At its outer end, a robot's forearm tube needs a fitting that carries the first wrist. Datum: the face of the wrist's collar, with distances into the collar negative.

The collar is 73.6 mm outside and has a 67 mm bore, 7 mm deep, that ends on a ledge with a 56 mm hole. Eight countersunk M3 x 10 screws, their heads 0.25 mm below the collar's outside, pass radially through it at -3.5 mm, the first 22.5° from a 3.04 mm slot in the ledge. A 3 x 8 mm pin at radius 30.75 mm has to enter that slot from your piece. The aluminium tube, 75 mm outside with a 3 mm wall, starts at +8 mm and is welded on. Wires with their plugs pass through.

The wrist's brake slips at 33 Nm, or up to a quarter more, and this bends the joint. We build 4,000 a year.

Fit is the main concern, because welding would distort a finished spigot. The piece is turned from 6061-T6 with stock on the spigot, welded to the tube, and then finished together with its pin hole and threads.

The spigot is 66.96 mm across and 6.7 mm long. It stops on the collar's face, 0.3 mm short of the ledge, so only one pair of faces sets the length. Its 50 mm bore passes the wires and leaves an 8.5 mm wall, into which the screws reach about 6.9 mm. At 41 Nm the most loaded screw takes 2 × 41 / (8 × 0.0335) = 306 N.

Toward the tube the bore opens to 63.7 mm, which saves weight. An 8 mm plug of 68.7 mm centres the tube for the weld.

The model, in CadQuery:

```python
"""Forearm wrist end."""

import cadquery as cq

EASE = 0.3
LEAD_IN = 0.5
SLIP = 0.04
SPIGOT_D = 67
SPIGOT_LENGTH = 7
LEDGE_BORE = 56
KEY_PIN_D = 3
KEY_PIN_SEATED = 4.5
KEY_PIN_AT = (SPIGOT_D + LEDGE_BORE) / 4
WRIST_SCREWS = 8
WRIST_SCREW_ANGLES = [(k + 0.5) * 360 / WRIST_SCREWS for k in range(WRIST_SCREWS)]
WRIST_SCREW_AT = 3.5
FOREARM_TUBE_D = 75
TUBE_WALL = 3
TUBE_SPIGOT = 8
TUBE_PLAY = 0.3
WRIST_END = 8
WRIST_END_BORE = 50


def wrist_end_section():
    """It stops on the collar's face, just short of the ledge."""
    spigot, plug, end = (SPIGOT_D - SLIP) / 2, (FOREARM_TUBE_D - TUBE_PLAY) / 2 - TUBE_WALL, EASE - SPIGOT_LENGTH
    bore, top = WRIST_END_BORE / 2, WRIST_END + TUBE_SPIGOT
    return [(bore, end + 1), (bore + 1, end),
            (spigot - LEAD_IN, end), (spigot, end + LEAD_IN), (spigot, 0), (FOREARM_TUBE_D / 2, 0),
            (FOREARM_TUBE_D / 2, WRIST_END), (plug, WRIST_END),
            (plug, top - LEAD_IN), (plug - LEAD_IN, top),
            (plug - 2.5 + LEAD_IN, top), (plug - 2.5, top - LEAD_IN),
            (plug - 2.5, 5), (bore, 2)]


end = cq.Workplane("XZ").polyline(wrist_end_section()).close().revolve(360, (0, 0, 0), (0, 1, 0))

screw_hole = (
    cq.Workplane("YZ", origin=(SPIGOT_D / 2, 0, -WRIST_SCREW_AT))
    .circle(3 / 2)
    .extrude(-((SPIGOT_D - WRIST_END_BORE) / 2 + 1))
)
for angle in WRIST_SCREW_ANGLES:
    end = end.cut(screw_hole.rotate((0, 0, 0), (0, 0, 1), angle))

key_pin_hole = (
    cq.Workplane("XY", origin=(KEY_PIN_AT, 0, -SPIGOT_LENGTH))
    .circle(KEY_PIN_D / 2)
    .extrude(KEY_PIN_SEATED)
)
end = end.cut(key_pin_hole)

result = end
```
